At the end of a stand's arm we need a small block that holds a temperature probe upright in a beaker, and a glass thermometer next to it.

Datum: the arm's axis and its 7 mm shoulder, which meets the block. Beyond the shoulder the arm has a knurled spigot, 4.5 mm across and 7.5 mm long. The probe's sheath is 6 mm; it drops in from above and hangs by a collar whose flat underside is 11 mm across. Higher up the probe has a 19 mm grip. The thermometer is 6 mm and hangs on a rubber ring.

Users drop the probe in with one hand and lift it straight out. The block can be lowered by mistake on to a plate at 250 °C. 3,000 a year.

A block that may land on a 250 °C plate cannot be plastic, so it is aluminium 6061, sawn from 20 x 8 mm flat bar, milled to 38 mm long and drilled in a jig.

The arm's spigot is pressed into a 4.5 mm hole in the end, which leaves 1.75 mm of metal above and below it. The probe's hole stands 11 mm from that end. It is 6.2 mm wide, so the 6 mm sheath slides freely, and a countersink 8.2 mm wide guides the tip in. The collar's 11 mm underside still finds a ring of flat metal 1.4 mm wide to rest on.

The thermometer's hole is 7 mm, plain, and 16 mm further out. At that distance the probe's 19 mm grip clears the 6 mm glass by 3.5 mm, so both can hang side by side.

The model, in OpenSCAD:

```openscad
// Probe holder.

$fn = 96;

SPIGOT_D = 4.5;
HOLDER_L = 38;
HOLDER_W = 20;
HOLDER_T = 8;
PROBE_X = 11;
PROBE_HOLE = 6.2;
THERMOMETER_X = 27;
THERMOMETER_HOLE = 7;
PROBE_LEAD_IN = 8.2;  // a countersink

eps = 0.01;

module through_hole(d) {
    cylinder(h = HOLDER_T + 2 * eps, d = d, center = true);
}

// 90 degree cone, PROBE_LEAD_IN wide at the top face
module lead_in() {
    translate([0, 0, HOLDER_T / 2 - PROBE_LEAD_IN / 2])
        cylinder(h = PROBE_LEAD_IN / 2 + eps, r1 = 0, r2 = PROBE_LEAD_IN / 2 + eps);
}

module holder() {
    difference() {
        translate([HOLDER_L / 2, 0, 0])
            cube([HOLDER_L, HOLDER_W, HOLDER_T], center = true);
        translate([PROBE_X, 0, 0]) {
            through_hole(PROBE_HOLE);
            lead_in();
        }
        translate([THERMOMETER_X, 0, 0])
            through_hole(THERMOMETER_HOLE);
    }
}

module spigot() {
    translate([-eps, 0, 0])
        rotate([0, 90, 0])
            cylinder(h = PROBE_X + eps, d = SPIGOT_D);
}

difference() {
    holder();
    spigot();
}
```
